Cups of resin stand on a pull-out tray in a vacuum chamber. The tray takes pieces up to 950 x 300 mm, 40 kg in all, and must hold at least 12 litres of resin that foams over. Cured resin has to come off without scraping.

Heights are from the tray's underside, widths from its centreline:
- It slides on two blocks, with beds from 150 to 171 mm out and upright guides at 171 mm.
- A 12.7 mm square axle, 352 mm long, is welded across its back, centred 15 mm up. It carries the tail rollers.
- Two stops, 16 mm wide, are welded underneath, 158 mm out.
- Drawn right out, the tray hangs over the blocks' front edges, which are then 340 mm ahead of the axle's centre.
- Under vacuum, the nearest part of the door is 1,103 mm from the axle's front face.
- The user needs something to pull on.

100 a year.

Forty kilos plus the tray's own weight make 480 N over 1,080 mm. Drawn out, 746 mm hang beyond the blocks, which gives 0.444 x 746² / 2 = 124 N·m. A flat sheet would fold, so the walls have to act as beams. In 1.9 mm S235 with 50 mm walls, the stress at their top edge is about 43 MPa, or 110 if everything stands in front.

The same walls make the basin. Inside it measures about 1,076 x 336 mm and holds 17 litres. The sheet is laser-cut and folded, with small reliefs where the bends meet. The corner welds fill these and make the tray tight. A PTFE coat after welding lets cured resin peel off.

At 340 mm wide, the tray has 1 mm of play at each guide. The front wall folds forward by 18 mm as a pull, with its corners rounded to 8 mm for the hand, and still clears the door by 5 mm.

The part in build123d (millimetres):

```python
"""Shelf. Four walls, the front one folded out as a pull."""

from build123d import *

SHEET = 1.9
WELD_GAP = 0.2  # at the shelf's corners
SHELF_WIDTH, SHELF_LENGTH, SHELF_LIP, SHELF_PULL, SHELF_CORNER = 340, 1080, 50, 20, 8


def channel(width, height, thick=SHEET):
    """Section of a sheet bent to a U, its back on the x axis."""
    with BuildSketch() as section:
        with Locations((0, height)):
            RectangleRounded(width, 2 * height, 2 * thick)
            RectangleRounded(width - 2 * thick, 2 * (height - thick), thick, mode=Mode.SUBTRACT)
        split(bisect_by=Plane.XZ.offset(-height))
    return section.sketch


seam, front = SHEET + WELD_GAP, SHEET - SHELF_LENGTH / 2
with BuildPart() as shelf:
    with BuildSketch(Plane.YZ):
        with Locations((front - SHELF_PULL, SHELF_LIP + 2 * SHEET)):
            add(channel(2 * SHELF_PULL, SHELF_LIP / 2), rotation=180)
            Rectangle(SHELF_PULL, SHELF_LIP, align=Align.MAX, mode=Mode.SUBTRACT)
    extrude(amount=SHELF_WIDTH / 2 - seam, both=True)
    fillet(shelf.edges().filter_by(Axis.Z).group_by(Axis.Y)[0], SHELF_CORNER)
    for plane, across, along in ((Plane.YZ, SHELF_LENGTH, SHELF_WIDTH), (Plane.XZ, SHELF_WIDTH, SHELF_LENGTH)):
        extrude(plane * channel(across, SHELF_LIP), along / 2 - seam, both=True)
    with GridLocations(SHELF_WIDTH, SHELF_LENGTH, 2, 2):  # bend reliefs, which the corner welds fill
        Box(4 * SHEET, 4 * SHEET, 4 * SHEET, mode=Mode.SUBTRACT)

result = shelf.part
```
